- 140,000 a year: seven blades, equally spaced, make one axial fan wheel.
- Datum: the fan's axis and inlet face; heights run with the air.
- Hub: steel cylinder 95 mm across, from height 22 to 72. The blade is welded to it, located by two 3 mm pins 8° either side of its middle, at heights 50 and 40.5.
- Bore round the blades: 200 mm across at height 7, widening evenly to 202.8 mm at height 76. Keep a gap of 1.5 to 3 mm.
- Fixed struts end at height 7; a wire guard starts at height 83.7.
- 2,450 rpm, anticlockwise seen from the outlet; 0.017 N·m of air torque on each blade.
- The wheel should pass 450 m³/h or more against a filter. Filtered room air, up to 40 °C.

At this number a blade should come off a press, so I blank and form it from 1 mm DC01, which also spot-welds well to a steel hub. It weighs about 30 g. With its mass near 73 mm radius, the outward pull at 257 rad/s is about 0.03 × 0.073 × 257² = 145 N. A foot 14 mm high, bent up with a 1.5 mm inner radius, lies on the hub and takes three spot welds, so each carries some 50 N.

The blade is set at 31° and curved to a 150 mm radius. The curve is skewed by 40°, which makes the root steeper than the tip, as the slower root needs.

The tip is cut to a 98.3 mm radius and clears the bore by 2.0 mm at the leading edge and 2.7 mm at the trailing edge. Its corners are rounded to 5 mm. Two 3 mm holes in the foot take the pins that fix height and angle for welding.

CAD program (build123d, mm):

```python
"""Fan blade."""

from build123d import *

ON_FLOOR = (Align.CENTER, Align.CENTER, Align.MIN)
FAN_DEPTH = 80
SLEEVE_D = 95
BLADE_T = 1
TIP_R = 98.3
BLADE_PITCH, CAMBER_R, CAMBER_SKEW = 31, 150, 40  # the skewed camber makes the root steeper than the tip
ROOT_SPAN, TIP_SPAN = (-24, 24), (-20, 26)  # degrees from trailing to leading edge
BLADE_Z, FOOT_H, FOOT_BEND = 36, 14, 1.5
BLADE_SEAT = Pos(72, 0, BLADE_Z) * Rot(X=-BLADE_PITCH)
JIG_HOLES, JIG_D = ((-8, 50), (8, 40.5)), 3  # angle and z; pins through foot and hub set each blade for welding


def polar(r, angle, z=0):
    return Vector(r, 0, z).rotate(Axis.Z, angle)


JIG_PINS = [Plane(polar(SLEEVE_D / 2, angle, z), z_dir=polar(1, angle)).location for angle, z in JIG_HOLES]


def camber(grow):
    """The cylinder on which a blade's middle surface lies, grown in radius."""
    axis = Plane((-120, 0, CAMBER_R), x_dir=(0, 0, 1), z_dir=(1, 0, 0))
    return BLADE_SEAT * Rot(Z=-CAMBER_SKEW) * Solid.make_cylinder(CAMBER_R + grow, 240, axis)


def blade_form(wall):
    """The room between a blade's hollow face and its foot, grown by wall."""
    root = SLEEVE_D / 2 + BLADE_T - wall
    with BuildPart() as form:
        with Locations((68, 0)):
            Box(84, 110, FAN_DEPTH + 10, align=ON_FLOOR)
        add(camber(wall - BLADE_T / 2), mode=Mode.INTERSECT)
        Cylinder(root, 4 * FAN_DEPTH, rotation=(0, 0, 180), mode=Mode.SUBTRACT)
        fillet(form.edges().sort_by_distance((root, 0, BLADE_Z))[0], FOOT_BEND + wall)
    return form.part


with BuildPart() as blade:
    with BuildSketch() as outline:
        with BuildLine():
            hub = CenterArc((0, 0), SLEEVE_D / 2 - 1, ROOT_SPAN[0], ROOT_SPAN[1] - ROOT_SPAN[0])
            tip = CenterArc((0, 0), TIP_R, TIP_SPAN[0], TIP_SPAN[1] - TIP_SPAN[0])
            Line(hub @ 0, tip @ 0)
            RadiusArc(hub @ 1, tip @ 1, -90)
        make_face()
        fillet(outline.vertices().sort_by(Axis.X)[-2:], 5)
    extrude(amount=FAN_DEPTH)
    add(blade_form(BLADE_T), mode=Mode.INTERSECT)
    add([blade_form(0), Pos(Z=FOOT_H) * camber(0)], mode=Mode.SUBTRACT)
    with Locations(JIG_PINS):
        Cylinder(JIG_D / 2, 4 * BLADE_T, mode=Mode.SUBTRACT)

result = blade.part
```
